We need the piece that a nurse turns by hand to fix a pump on a bottle, and undoes for the next one. Heights are from the neck's rim.

- Neck: thread 32.1 over 29.7 mm, 6 threads an inch, 30 degree flanks, two turns that start 11 mm below the rim and rise. A boss 43 mm across lies 23 mm below the rim.
- Pump: a flange 29.8 mm across must be pressed down until its top is 3.5 mm above the rim; a foam ring under it pushes back. Above the flange the barrel is up to 16.8 mm across.
- A ring 20 mm across sits on the barrel, its underside at 6.2 mm. The piece must turn freely under it and stay captive.

It meets alcohol and wet hands. Tooling must stay cheap at 50,000 a year.

Cheap tooling settles the thread. I mould the collar in PP on a plain core and strip it off warm, so there is no unscrewing core. That keeps the ridge to 1 mm high, with sloped flanks that spread the collar as it leaves. It still overlaps the neck's ridge by 0.78 to 0.93 mm, over two turns.

The top is 2.5 mm thick and fits the 2.7 mm between flange and ring, so the collar turns freely. Its 17 mm hole passes the 16.8 mm barrel but neither the flange nor the ring, which keeps it captive.

The skirt is 37 mm across, with walls of about 2 mm. The bore opens toward the foot by 1 degree a side for release. The foot flares to 43 mm to match the bottle's boss, and stops 1 mm above it, so that the collar tightens on the foam and not on the bottle.

The part in FreeCAD (millimetres):

```python
"""Collar: origin in the middle of its foot, z up. Screwed down, it has the neck's rim at z = 22."""

from math import cos, pi, radians, sin, tan

import FreeCAD as App
import Part
from FreeCAD import Vector

DRAFT_ANGLE = 1
DRAFT = tan(radians(DRAFT_ANGLE))
INSIDE_R = 0.5  # inside corners of the mouldings
NECK_TOP = 210
THREAD_D = 32.1
PITCH = 25.4 / 6
TURNS = 2
THREAD_CREST, THREAD_R, FLANK = 1, 0.25, tan(radians(30))
THREAD_Z = NECK_TOP - 11
GASKET_SQUEEZED = 1.4
FLANGE_T = 2.1
COLLAR_D, COLLAR_TOP_D, COLLAR_H, COLLAR_EDGE_Z = 37, 36, 28, 27
FOOT_D, FOOT_H = 43, 5
COLLAR_WALL, COLLAR_CEILING, COLLAR_HOLE = 1.6, 25.5, 17
COLLAR_BORE, RIDGE_H = 32, 1  # the ridge is as high as strips off a core, and follows the bore's draft
RING_D = 20
WIRE_D = 4
BOTTLE_AT = WIRE_D  # the bottle stands on wire this thick; the height cancels out of the collar's shape
HOUSING_AT = BOTTLE_AT + NECK_TOP + GASKET_SQUEEZED
COLLAR_AT = HOUSING_AT + FLANGE_T - COLLAR_CEILING


def rounded_section(points, radii, across):
    """A closed wire through (radius, height) points, upright along the direction across, with some corners rounded."""
    corners = [across * r + Vector(0, 0, z) for r, z in points]
    starts, middles, ends = [], [], []
    for i, corner in enumerate(corners):
        radius = radii.get(points[i], 0)
        back = (corners[i - 1] - corner).normalize()
        ahead = (corners[(i + 1) % len(corners)] - corner).normalize()
        half = back.getAngle(ahead) / 2
        inward = (back + ahead).normalize()
        starts.append(corner + back * (radius / tan(half)))
        middles.append(corner + inward * (radius / sin(half) - radius))
        ends.append(corner + ahead * (radius / tan(half)))
    edges = []
    for i, point in enumerate(points):
        edges.append(Part.LineSegment(ends[i - 1], starts[i]).toShape())
        if point in radii:
            edges.append(Part.Arc(starts[i], middles[i], ends[i]).toShape())
    return Part.Wire(edges)


def thread_ridge(root, crest, z, cone):
    """A right-hand ridge between two radii that starts on +x at height z, and narrows upward by the angle cone."""
    half = THREAD_CREST / 2 + abs(crest - root) * FLANK
    lower, upper = (crest + THREAD_CREST * tan(radians(cone)), z - THREAD_CREST / 2), (crest, z + THREAD_CREST / 2)
    height = PITCH * TURNS
    slant = height / cos(radians(cone))
    surface = Part.makeCone(crest, crest - height * tan(radians(cone)), height, Vector(0, 0, z)).Faces[0].Surface
    # a straight line over the unrolled cone: angle against slant height
    line = Part.Geom2d.Line2dSegment(App.Base.Vector2d(0, 0), App.Base.Vector2d(2 * pi * slant / PITCH, slant))
    path = Part.Wire([line.toShape(surface)])
    section = rounded_section(
        [(root, z - half), lower, upper, (root, z + half)],
        {lower: THREAD_R, upper: THREAD_R},
        Vector(1, 0, 0),
    )
    return path.makePipeShell([section], True, True)


start = BOTTLE_AT + THREAD_Z - COLLAR_AT
crest = COLLAR_BORE / 2 + (COLLAR_CEILING - start + THREAD_CREST) * DRAFT - RIDGE_H
under = THREAD_CREST + (THREAD_D / 2 - crest + PITCH * TURNS * DRAFT) * FLANK  # it bears on the underside of the neck's ridge
ridge = thread_ridge(crest + RIDGE_H + 0.3, crest, start - under, DRAFT_ANGLE)
ledge = FOOT_H - COLLAR_WALL
foot, edge = (FOOT_D / 2 - 0.2, FOOT_H), (COLLAR_TOP_D / 2, COLLAR_EDGE_Z)
mouth = (COLLAR_BORE / 2 + (COLLAR_CEILING - ledge) * DRAFT, ledge)
section = rounded_section(
    [
        (FOOT_D / 2, 0), foot, (COLLAR_D / 2, FOOT_H), edge, (RING_D / 2, COLLAR_H),
        (COLLAR_HOLE / 2, COLLAR_H), (COLLAR_HOLE / 2, COLLAR_CEILING), (COLLAR_BORE / 2, COLLAR_CEILING),
        mouth, (foot[0] - COLLAR_WALL, ledge), (FOOT_D / 2 - COLLAR_WALL, 0),
    ],
    {
        foot: 1, edge: 1, mouth: 1,
        (COLLAR_D / 2, FOOT_H): INSIDE_R, (COLLAR_BORE / 2, COLLAR_CEILING): INSIDE_R,
    },
    Vector(0, 1, 0),
)
collar = Part.Face(section).revolve(Vector(0, 0, 0), Vector(0, 0, 1), 360)
collar = collar.fuse(ridge).removeSplitter()

result = collar
Part.show(result)
```
